Needed: the driven pulley between a servo motor and a reducer. The belt is HTD 5M, 9 mm wide; the motor's pulley has 30 teeth and a flange on its outer side only. The ratio must be 1.6:1.

Take the outer face of the shaft's last bearing as datum. The hollow shaft is 29.96 mm here, so that a 30 mm bore slides on, and ends 20.5 mm out. It has a flat 0.7 mm deep and 7 mm long, centred 4.5 mm out. The belt's middle runs 15 mm out. Only the bearing's inner ring, up to 34 mm across, turns; the fixed housing round it is flush with the datum and 50 mm across. A fixed post stands 42 mm from the axis, and a fixed disc of 38 mm lies 22 mm out.

Torque peaks at 5.7 N m, speed is 3,000 rpm, and reversals are frequent. Two per unit make 50 a year.

The ratio asks for 30 × 1.6 = 48 teeth, which measure 75.3 mm over their tips. The toothed rim is 11 mm wide for the 9 mm belt.

One flange is enough, because the motor's pulley guards the other side. It stands 3 mm above the tips on the bearing side, at 40.6 mm radius, so it passes the post with 1.4 mm to spare.

The hub touches only the bearing's inner ring, through a 34 mm collar 1 mm high. An M4 set screw bears on the shaft's flat; at peak torque that joint sees 5.7 / 0.0143 = 400 N. Medium threadlocker keeps the reversals from working it loose. Loosening this one screw frees the pulley on the shaft, but the fixed disc is wider than the 30 mm bore and must come off before the pulley can.

The outer side is recessed 8 mm inside the rim, which takes out mass that the motor would have to speed up. The blank is turned from 6061-T6, and the grooves are milled with R0.43 tips.

CAD program (build123d, mm):

```python
"""Input pulley. HTD 5M; the two pulleys have their flanges on opposite sides of the belt.

The datum, the bearing's outer face, lies at z = 83, and +z points outward."""

import math
from build123d import *

LEAD_IN = 0.5  # chamfer on turned corners and on the mouths of seats
PITCH = {2.5: 0.45, 3: 0.5, 4: 0.7, 5: 0.8, 6: 1, 8: 1.25, 10: 1.5, 12: 1.75, 16: 2}
SHAFT_D = 30
INPUT_TOP = 83
BELT_PITCH = 5
INPUT_TEETH = 48
TEETH_Z = 92.5
TEETH_W = 11
GROOVE_W = 3.2
GROOVE_DEPTH = 2.2
TOOTH_TIP_R = 0.43  # HTD 5M: the mouth of each groove is as round as the root of the belt's tooth
PULLEY_SCREW_Z = 87.5


def pulley_radius(teeth):
    """Over the tips of an HTD 5M pulley, which lie 0.57 inside the belt's cords."""
    return teeth * BELT_PITCH / (2 * math.pi) - 0.57


WAYS = {"+x": (1, 0, 0), "-x": (-1, 0, 0), "+y": (0, 1, 0), "-y": (0, -1, 0), "+z": (0, 0, 1), "-z": (0, 0, -1)}


def spots(way, level, points):
    """Places on the face that looks that way, at that level; points give the other two coordinates in order."""
    k = "xyz".index(way[1])
    return [Location(Plane((*p[:k], level, *p[k:]), z_dir=WAYS[way])) for p in points]


def outline(*corners):
    """A face through corners (u, v) or (u, v, radius)."""
    points, edges, ends = [Vector(c[0], c[1]) for c in corners], [], []
    for k, point in enumerate(points):
        a, b = (points[k - 1] - point).normalized(), (points[(k + 1) % len(points)] - point).normalized()
        radius, half = corners[k][2] if len(corners[k]) > 2 else 0, math.acos(a.dot(b)) / 2
        ends.append((point + a * radius / math.tan(half), point + b * radius / math.tan(half)))
        if radius:
            edges.append(Edge.make_three_point_arc(ends[k][0], point + (a + b).normalized() * radius * (1 / math.sin(half) - 1), ends[k][1]))
    edges += [Edge.make_line(ends[k - 1][1], ends[k][0]) for k in range(len(ends)) if (ends[k - 1][1] - ends[k][0]).length > 1e-6]
    face = Face(Wire(edges))
    return face if face.normal_at().Z > 0 else -face


def rounded(sketch, outer=0, inner=0):
    """The faces of a sketch with their outer and their inner corners rounded."""
    done = []
    for face in sketch.faces():
        for radius, wanted in ((outer, True), (inner, False)):
            picked = []
            for vertex in face.vertices() if radius else ():
                at = Vector(vertex)
                ways = [(e % 0) if (e @ 0 - at).length < 1e-4 else -(e % 1) for e in face.edges() if min((e @ t - at).length for t in (0, 1)) < 1e-4]
                if len(ways) == 2 and ways[0].dot(ways[1]) > -0.999 and face.is_inside(at + (ways[0] + ways[1]).normalized() * 0.1) == wanted:
                    picked.append(vertex)
            face = face.fillet_2d(radius, picked) if picked else face
        done.append(face)
    return Sketch() + done


def broken(section):
    """A turned section (r, z) with a lead-in on each square outer corner."""
    points = [Vector(*p) for p in section]
    sense = sum(a.cross(b).Z for a, b in zip(points, points[1:] + points[:1]))
    out = []
    for before, at, after in zip(points[-1:] + points, points, points[1:] + points[:1]):
        a, b = before - at, after - at
        square = abs(a.normalized().dot(b.normalized())) < 1e-6 and b.cross(a).Z * sense > 0
        if square and at.X > 0 and min(a.length, b.length) > 3.2 * LEAD_IN:
            out += [at + a.normalized() * LEAD_IN, at + b.normalized() * LEAD_IN]
        else:
            out.append(at)
    return [(round(p.X, 4), round(p.Y, 4)) for p in out]


def turned(section):
    """The sketch that is revolved about z."""
    return Plane.XZ * outline(*broken(section))


def cut_holes(places, steps):
    """Takes a stepped hole, given by (r, depth) from its mouth down, out of the open part at each place."""
    cutter = Solid.revolve(Plane.XZ * outline((0, 0), *((r, -depth) for r, depth in steps), (0, -steps[-1][1])), 360, Axis.Z)
    add([place * cutter for place in places], mode=Mode.SUBTRACT)


def tapped(places, d, depth, blind=False):
    """A blind thread has three pitches of tap drill under it."""
    core = (d - PITCH[d]) / 2
    cut_holes(places, [(d / 2, 0), (d / 2, depth)] + blind * [(core, depth), (core, depth + 3 * PITCH[d])])


def discs(points, d):
    return [Face(Wire.make_circle(d / 2, Plane((*p, 0)))) for p in points]


TEETH_TOP = TEETH_Z + TEETH_W


def belt_grooves(teeth, tip):
    """The room round the teeth, whose tips have rounded corners."""
    root, half = pulley_radius(teeth) - GROOVE_DEPTH, GROOVE_W / 2
    groove = outline((root, -half, half), (root + 3, -half), (root + 3, half), (root, half, half))
    toothed = discs([(0, 0)], 2 * tip)[0] - [Rot(0, 0, k * 360 / teeth) * groove for k in range(teeth)]
    return Pos(Z=TEETH_Z) * (discs([(0, 0)], 2 * tip + 2)[0] - rounded(toothed, TOOTH_TIP_R))


INPUT_TIP = round(pulley_radius(INPUT_TEETH), 2)
INPUT_PULLEY = [(SHAFT_D / 2, INPUT_TOP), (17, INPUT_TOP), (17, INPUT_TOP + 1), (22, INPUT_TOP + 1), (22, TEETH_Z - 1.2), (INPUT_TIP + 3, TEETH_Z - 1.2), (INPUT_TIP + 3, TEETH_Z),
                (INPUT_TIP, TEETH_Z), (INPUT_TIP, TEETH_TOP), (31, TEETH_TOP), (31, TEETH_Z + 3), (SHAFT_D / 2, TEETH_Z + 3)]

with BuildPart() as pulley:
    revolve(turned(INPUT_PULLEY), Axis.Z)
    extrude(belt_grooves(INPUT_TEETH, INPUT_TIP), TEETH_W, dir=(0, 0, 1), mode=Mode.SUBTRACT)
    tapped(spots("+x", 22, [(0, PULLEY_SCREW_Z)]), 4, 9)

result = pulley.part
```
